- Datum: the centre plane of a two-wheeled trolley axle, x = 0.
- The part runs through a fixed tube of 13 mm bore that ends at x = ±277, and it does not turn or slide: a plug weld through an 8 mm hole in the middle of the tube holds it.
- On each side, going outwards: a 2.5 mm washer, a plain-bored hub (13 mm bore, 44 mm long), a second 2.5 mm washer, and a standard 3.2 mm split pin.
- The hub needs 0.1 to 0.5 mm of play on the part and 0.5 to 2 mm of end float.
- Load: 1,500 N on each hub, centred 25 mm outside the tube's end.
- Overall length no more than 750 mm.
- Indoors; the running surfaces are greased.
- Quantity: 3,000 a year.

A 12.7 mm bright bar runs in the 13 mm hub with 0.3 mm of play as it comes from stock. Split pins hold the wheels, so the bar needs no turning: it is cut to length, chamfered 1 mm at both ends and cross-drilled.

At the tube's end 1,500 N × 25 mm = 38 N m gives 187 MPa. S355 has 355 MPa, a little under twice that.

The stack of washers and hub ends 326 mm from the middle. The 3.2 mm holes are centred at x = ±328.8, so their inner edges are at 327.2 and leave 1.2 mm of end float. A pin thinner than its hole adds up to 0.5 mm.

The bar is 670 mm long, which leaves 4.6 mm of steel between each hole and the end.

The part in CadQuery (millimetres):

```python
"""Axle, drawn along z: z here is the trolley's x, from the same centre plane."""

import cadquery as cq

AXLE_D, AXLE_L, AXLE_CHAMFER = 12.7, 670, 1  # half-inch bar, runs in the wheel's 13 bore
SHOULDER_X = 277
PIN_HOLE = 3.2  # for a split pin ISO 1234
END_FLOAT = 1.2
HUB_L = 44
WASHER_T = 2.5
OUTER_WASHER_X = SHOULDER_X + WASHER_T + HUB_L + END_FLOAT
PIN_X = OUTER_WASHER_X + WASHER_T + PIN_HOLE / 2

axle = (
    cq.Workplane("XY")
    .circle(AXLE_D / 2)
    .extrude(AXLE_L / 2, both=True)
    .faces("<Z or >Z")
    .edges()
    .chamfer(AXLE_CHAMFER)
)
pin_holes = (
    cq.Workplane("YZ")
    .pushPoints([(0, s * PIN_X) for s in (-1, 1)])
    .circle(PIN_HOLE / 2)
    .extrude(AXLE_D, both=True)
)

result = axle.cut(pin_holes)
```
